- Interlock of a two-finger escapement: it holds one finger out until the other has arrived, then changes over by itself.
- Datum: centre of its fixed 3 mm pivot pin; z is the way the fingers withdraw.
- Each finger carries a roller, 4.5 mm across and 2.4 mm wide. With the finger out, its centre is at x ±7, z 10.5; withdrawing moves it 8 mm along z.
- An arriving finger pushes with 25 N at 0.5 MPa. The held one pulls with up to 26.6 N and must not free itself.
- Both fingers may be in together by 1 mm at most.
- Room: 2.6 mm between two flat walls; x ±10 from z -3.5 to 24.6, and x ±15.7 from z 1.2 to 21.4.
- Greased, indoors, frequent cycling. 2,000 a year.

What must not happen is that the held finger turns the cam and frees itself. So the face that holds its roller is an arc about the pivot: the force there, 26.6 / 0.83 = 32 N, points at the pivot and has no lever.

The arriving roller runs down a ramp and tips the cam 12 degrees in its last 3 mm. A straight flank then lies along the withdrawn roller and blocks the way back. The held roller has 0.12 mm of room toward the hook. The hook's corner is rounded to 0.8 mm, so the waiting roller can start round it while the other is still on its ramp.

The blank is laser cut from 420 stainless. Its tracks are milled from the pivot hole, with a second 3.5 mm hole to hold it by. After hardening, faces and bore are ground: 2.4 mm thick for the 2.6 mm gap, and 3.03 mm for the pin.

The model, in OpenSCAD:

```openscad
// Cam, drawn flat about its pivot: y here is the brief's z, and the thickness lies along z.
//
// LUG_TOP, PIN_Z and PIVOT_Z are heights above the housing's finger end, 5 mm below the pivot.

$fn = 96;

LEAD = 0.3;  // lead-in chamfers
STROKE = 8;
LUG_TOP = 17.8;
LUG_T = 4.6;
PIN_X = 7;
PIN_Z = LUG_TOP - LUG_T / 2;
PIVOT_D = 3;
PIVOT_Z = 5;
PIN_PLAY = 0.03;  // the pivot is bought at size, so the play is in the holes
CAM_BORE = PIVOT_D + PIN_PLAY;
ROLLER_D = 4.5;
CAM_T = 2.4;
CAM_HUB = 3.2;
CAM_SWING = 12;
CAM_RAMP = 3;  // the last CAM_RAMP of a stroke tips it by CAM_SWING
CAM_LOBE = 2;
CAM_OVERRUN = 1.2;
CAM_R = 0.5;
CAM_EYE_D = 3.5;  // second hole to hold it by while its tracks are milled
CAM_EYE_Z = 17.8;
CAM_CREST = 22.5;
CAM_PLAY = 0.05;  // from a roller to ramp and flank
LOCK_OVER = 0.12;  // room round a locked roller: little toward the hook,
LOCK_UNDER = 0.3;  // more toward the pivot, as a bumper in the cylinder stops the finger
HOOK_R = 0.8;  // the waiting roller starts round it while the arriving one is still on its ramp
eps = 0.01;

function unit(p) = p / norm(p);
function angle(p) = atan2(p.y, p.x);
function polar(r, a) = r * [cos(a), sin(a)];
function turn(p, a) = [p.x * cos(a) - p.y * sin(a), p.x * sin(a) + p.y * cos(a)];

// Points of an arc, both ends included
function arc(centre, r, from, to) =
    let (n = max(2, ceil(abs(to - from) * $fn / 360)))
    [for (i = [0:n]) centre + polar(r, from + (to - from) * i / n)];

// The same points without the two ends
function between(points) = [for (i = [1:len(points) - 2]) points[i]];

// Rounded outer corner at p, on the way from a to b, counterclockwise
function corner(a, p, b, r) =
    let (
        u = unit(a - p),
        v = unit(b - p),
        half = acos(u * v) / 2,
        start = atan2(u.x, -u.y)
    )
    arc(p + unit(u + v) * r / sin(half), r, start, start + 180 - 2 * half);

// About the pivot. An arriving roller runs down the lobe's ramp into the lock's arc;
// a leaving one rounds the hook and runs up the flank.
module cam_outline() {
    middle = [PIN_X, PIN_Z - PIVOT_Z];
    inner = norm(middle) - ROLLER_D / 2 - LOCK_UNDER;
    outer = norm(middle) + ROLLER_D / 2 + LOCK_OVER;
    lock = angle(middle) + CAM_SWING;
    knee = turn(middle + [0, CAM_RAMP], -CAM_SWING);
    ramp = unit(knee - middle);
    under = [ramp.y, -ramp.x];
    off = ROLLER_D / 2 + CAM_PLAY;
    lobe = knee + ramp * CAM_OVERRUN + under * off;
    heel = lobe + under * CAM_LOBE;
    hub = angle(heel) - acos(CAM_HUB / norm(heel));
    flank = PIN_X - off;
    top = middle.y + STROKE + CAM_OVERRUN;
    hook = turn([flank, sqrt(pow(outer, 2) - pow(flank, 2))], -CAM_SWING);
    horn = turn([flank, top], -CAM_SWING);
    crest = [0, CAM_CREST];

    // centres of the roundings at the ramp's foot, the hook and the crest
    foot_r = ROLLER_D / 2;
    foot_off = lobe * under - foot_r;
    foot = under * foot_off + ramp * sqrt(pow(inner + foot_r, 2) - pow(foot_off, 2));
    hook_x = flank - HOOK_R;
    hook_c = turn([hook_x, sqrt(pow(outer + HOOK_R, 2) - pow(hook_x, 2))], -CAM_SWING);
    slope = atan2(CAM_CREST - horn.y, horn.x);

    points = concat(
        arc([0, 0], CAM_HUB, -90, hub),
        corner(polar(CAM_HUB, hub), heel, lobe, CAM_R),
        corner(heel, lobe, lobe - ramp, CAM_R),
        arc(foot, foot_r, angle(under), angle(foot) - 180),
        between(arc([0, 0], inner, angle(foot), lock)),
        arc(polar((inner + outer) / 2, lock), (outer - inner) / 2, lock - 180, lock - 360),
        between(arc([0, 0], outer, lock, angle(hook_c))),
        arc(hook_c, HOOK_R, angle(hook_c) + 180, 360 - CAM_SWING),
        corner(hook, horn, crest, CAM_R),
        arc([0, CAM_CREST - CAM_HUB / cos(slope)], CAM_HUB, 90 - slope, 90)
    );

    union() {
        polygon(points);
        mirror([1, 0]) polygon(points);
    }
}

module cam() {
    difference() {
        linear_extrude(CAM_T, center = true) cam_outline();

        cylinder(d = CAM_BORE, h = CAM_T + 2 * eps, center = true);
        translate([0, 0, -CAM_T / 2 - eps])
            cylinder(r1 = CAM_BORE / 2 + LEAD + eps, r2 = CAM_BORE / 2 - eps, h = LEAD + 2 * eps);

        translate([0, CAM_EYE_Z, 0])
            cylinder(d = CAM_EYE_D, h = CAM_T + 2 * eps, center = true);
    }
}

cam();
```
